One end of a machine cabinet has an opening 580 mm wide and 525 mm high, which needs a door. It should lie flush with the frame's outside and open by 90 degrees. Measure from the hinge post, from the opening's middle height, and inward from the frame's outer face.

- Hinges: two leaves behind the door, their faces 1.5 mm deep, with M4 threads 24 mm from the hinge post at heights of ±149 and ±171 mm. The door's hinge-side edge swings against the hinge, so it has to stay plain.
- Catch: a 40 N magnet at middle height, on the opposite post. Its face is 1.5 mm deep and lies 14 to 30 mm from that post. From 14 mm depth on, its body fills the whole 30 mm.
- Pull: a snap-in recessed handle with a body of 30 x 94 mm, centred 55 mm from the catch post.

The hall is dry. 30 a year.

A magnet holds this door shut, so it has to be steel. I use DC01 sheet, 1.5 mm thick: with its outside flush, its back then lies right on the magnet.

A flat sheet of 574 x 519 mm would flap. The top, the bottom and the free edge are therefore folded inward to a depth of 12 mm. That stays 2 mm clear of the catch's body, which begins at 14 mm. The hinge side is left flat, because that edge has to swing against the hinge. The corners are relieved, so the folds do not collide in the press brake.

The gap to the frame is 3 mm all round. Four 4.5 mm holes take the hinge screws, and a cut-out of 30.4 x 94.4 mm takes the pull. All of it is cut in one laser pass before bending, and the door is then powder coated.

CAD program (FreeCAD, mm):

```python
"""End door."""

import FreeCAD as App
import Part
from FreeCAD import Vector

SIDES = (-1, 1)
CLEAR = {3: 3.4, 4: 4.5, 5: 5.5, 6: 6.6, 8: 9, 10: 11}
CABINET_W = 660
FRAME_Z = 110
DECK_Z = 810
DECK_T = 15
PROFILE_W = 40
PROFILE_H = 80
FRAME_TOP = DECK_Z - DECK_T
POST_L = FRAME_TOP - FRAME_Z
END_RAIL_L = CABINET_W - 2 * PROFILE_W
OPENING_H = POST_L - 2 * PROFILE_H
DOOR_T = 1.5
DOOR_GAP = 3
DOOR_EDGE = 12
HINGE_Z = 160
LEAF_X = 24
LEAF_Z = 11
PULL_W = 30
PULL_H = 94
PULL_IN = 55


def folded(points, thickness, along):
    """Sheet folded square along the inside corner points, with an inner radius of one thickness; it lies outside them."""
    def side(radius):
        edges = []
        for a, b, c in zip(points, points[1:], points[2:]):
            u, v = (b - a).normalize(), (c - b).normalize()
            centre = b + (v - u) * thickness
            start, end = centre - v * radius, centre + u * radius
            if not edges:
                last = a - v * (radius - thickness)
                first = last
            edges.append(Part.LineSegment(last, start).toShape())
            edges.append(Part.Arc(start, centre + (u - v).normalize() * radius, end).toShape())
            last = end
        tip = points[-1] + u * (radius - thickness)
        edges.append(Part.LineSegment(last, tip).toShape())
        return edges, first, tip

    inner, inner_first, inner_tip = side(thickness)
    outer, outer_first, outer_tip = side(2 * thickness)
    ends = [Part.LineSegment(inner_first, outer_first).toShape(), Part.LineSegment(inner_tip, outer_tip).toShape()]
    strip = Part.Wire(Part.sortEdges(inner + outer + ends)[0])
    return Part.Face(strip).extrude(along)


LEAF_HOLES = [(LEAF_X, s * HINGE_Z + t * LEAF_Z) for s in SIDES for t in SIDES]
opening = END_RAIL_L

half, edge, relief = OPENING_H / 2 - DOOR_GAP, opening - DOOR_GAP, 2 * DOOR_T + 0.5
inside = half - DOOR_T
door = folded(
    [Vector(DOOR_GAP, y, z) for y, z in [(DOOR_EDGE, inside), (DOOR_T, inside), (DOOR_T, -inside), (DOOR_EDGE, -inside)]],
    DOOR_T,
    Vector(edge - relief - DOOR_GAP, 0, 0),
)
door = door.fuse(folded(
    [Vector(x, y, relief - half) for x, y in [(edge - 20, DOOR_T), (edge - DOOR_T, DOOR_T), (edge - DOOR_T, DOOR_EDGE)]],
    DOOR_T,
    Vector(0, 0, 2 * (half - relief)),
)).removeSplitter()

pull_w, pull_h = PULL_W + 0.4, PULL_H + 0.4
cuts = [Part.makeBox(pull_w, DOOR_T, pull_h, Vector(opening - PULL_IN - pull_w / 2, 0, -pull_h / 2))]
for x, z in LEAF_HOLES:
    cuts.append(Part.makeCylinder(CLEAR[4] / 2, DOOR_T, Vector(x, 0, z), Vector(0, 1, 0)))
door = door.cut(cuts).removeSplitter()

result = door
Part.show(result)
```
